Each arm of a welded idler fork is a plate 8 mm thick and 56 mm high, which reaches 123 mm from the idler's axis to the fork's head plate, and it needs stiffening against side loads. The head stands 21 mm out beyond the arm's outer face; at the axis sits a round boss, 52 mm across and 18 mm high. In a skid turn on a bank the axle pushes each arm sideways with 600 N. Two stiffeners go on the outside of every arm, which makes 800 a year, in mud and stones.

Alone, the arm bends about its thin side: 600 N × 123 mm = 74 Nm on 597 mm³, or 124 MPa, and it is soft besides. Two ribs along its upper and lower edges turn it into a channel. With ribs 6 mm thick and 21 mm high at the head, the section grows to about 2,300 mm³. The stress falls to 32 MPa, and the arm is some 19 times as stiff there.

The moment fades toward the axle, so the rib tapers to 14 mm. It starts 20 mm from the axis, where its nearest corner stays almost 4 mm clear of the boss. At the other end its full height meets the head plate, and the figures above hold only if it is welded there too.

It is a flat four-cornered piece of S235, laser-cut. With no hand to it, one shape serves all eight places.

The model, in CadQuery:

```python
"""Fork rib."""

import cadquery as cq

idler_y = -775
shank_y = (-637, -331)
fork_head_t = 15
fork_half = 85
fork_u = 56
fork_arm_t = 8
fork_rib_t = 6
fork_reach = shank_y[0] - fork_head_t - idler_y

rib = (
    cq.Workplane("XY")
    .polyline([(20, 0), (fork_reach, 0), (fork_reach, fork_half - fork_u - fork_arm_t), (20, 14)])
    .close()
    .extrude(fork_rib_t)
)

result = rib
```
